A second depth camera looks down through a slot in the robot's belly, at the table before it. It needs a holder inside the torso.

It is to be fixed to the front edge of a 10 mm shelf. Take the middle of its upper front edge as the datum. The edge has two M3 threads facing forward, 30 mm to each side and 5 mm down. The middle of the camera's floor must lie 57 mm ahead and 68 mm below the datum, with the camera looking 16.5 degrees downward. The camera is 124 x 26 x 29 mm, weighs 115 g and has two M4 threads in its floor, 95 mm apart and 8 mm deep.

The robot walks, so the picture should not shake. Fitters reach the holder from the front, before the belly cover goes on. It stays dry and near room temperature. Twenty a year, no tools.

The camera sits lower than the shelf, well ahead of it, and at an odd angle. In sheet metal that means several bends and a fixture; printed in PA12 powder, the 16.5 degrees cost nothing and the holder is one piece.

A platform 111 x 29 mm and 6 mm thick carries the camera from below. M4 x 12 screws then reach 6 mm into its threads. A back plate, 76 mm wide and 2.5 mm thick, hangs on the shelf's edge by the two M3 screws.

Two upright ribs, 4 mm thick, join platform and back plate. They matter most: camera and platform hang 57 mm out, and the thin back plate alone would let them nod with every step. The ribs stand 38 mm apart, inside the screws, so a driver reaches all four from the front or below.

The part in CadQuery (millimetres):

```python
"""Camera mount. Hangs from the battery shelf and holds the belly camera behind its window.

Drawn in its place in the robot: x to the robot's left, y to its back, z up from the soles.
The brief's datum, the middle of the shelf's upper front edge, lies at (0, -70, 1218).
"""

import math
import cadquery as cq

METRIC_HOLE = {3: 3.4, 4: 4.5}
DECK_HALF = 70
DECK_T = 10
SHELF_Z = (1208, 1385)
CAMERA = (124, 26, 29)
CAMERA_SCREW = 47.5
BOSS_FLOOR = 2.5
TORSO_ROWS = [(1585, 181, 160, -116, -114, 60), (1580, 185, 168, -120, -118, 66), (1510, 185, 168, -141, -136, 88), (1504, 185, 134, -143, -134, 90), (1494, 185, 107, -146, -133, 93),
              (1480, 185, 88, -150, -132, 98), (1460, 185, 78, -156, -131, 104), (1430, 185, 76, -165, -130, 114), (1187, 185, 76, -160, -130, 114), (1096, 179, 76, -133, -108, 92), (1091, 174, 74, -127, -103, 87)]
BELLY_SLOT_Z = 1158


def slope_at(rows, z):
    """The place of a window on a front that runs between two (y, z); its own z looks out."""
    (y0, z0), (y1, z1) = rows
    return cq.Location(cq.Plane(
        origin=(0, y0 + (y1 - y0) * (z - z0) / (z1 - z0), z),
        xDir=(1, 0, 0),
        normal=(0, -abs(z1 - z0), (y1 - y0) * math.copysign(1, z1 - z0)),
    ))


MOUNT_TAPS = [(side * 30, SHELF_Z[0] + DECK_T / 2) for side in (-1, 1)]
BELLY_PANE = slope_at([(r[3], r[0]) for r in TORSO_ROWS[-3:-1]], BELLY_SLOT_Z)
PANE_SINK = 4
BELLY_CAMERA = (
    BELLY_PANE
    * cq.Location((0, 0, -PANE_SINK - 4 - CAMERA[1] / 2))
    * cq.Location((0, 0, 0), (1, 0, 0), -90)
    * cq.Location((0, 0, -CAMERA[2] / 2))
)

_, heel_y, heel_z = (BELLY_CAMERA * cq.Location((0, 14, -3))).toTuple()[0]
top = SHELF_Z[0] + DECK_T

# camera plate
plate = (
    cq.Workplane(cq.Plane(BELLY_CAMERA))
    .moveTo(0, 5.5)
    .rect(2 * (CAMERA_SCREW + 8), 29)
    .pushPoints([(-CAMERA_SCREW, 0), (CAMERA_SCREW, 0)])
    .circle(METRIC_HOLE[4] / 2)
    .extrude(-6)
)

# flange against the shelf's front
flange = (
    cq.Workplane("XZ", origin=(0, -DECK_HALF, 0))
    .moveTo(0, (heel_z + 20 + top) / 2)
    .rect(76, top - heel_z - 20)
    .pushPoints(MOUNT_TAPS)
    .circle(METRIC_HOLE[3] / 2)
    .extrude(BOSS_FLOOR)
)

mount = plate.union(flange)

# ribs
for side in (-1, 1):
    rib = (
        cq.Workplane("YZ", origin=(side * 19, 0, 0))
        .polyline([
            (heel_y, heel_z),
            (heel_y + 4, heel_z - 3),
            (-DECK_HALF, heel_z + 20),
            (-DECK_HALF, top),
            (heel_y + 2, heel_z + 4),
        ])
        .close()
        .extrude(2, both=True)
    )
    mount = mount.union(rib)

result = mount
```
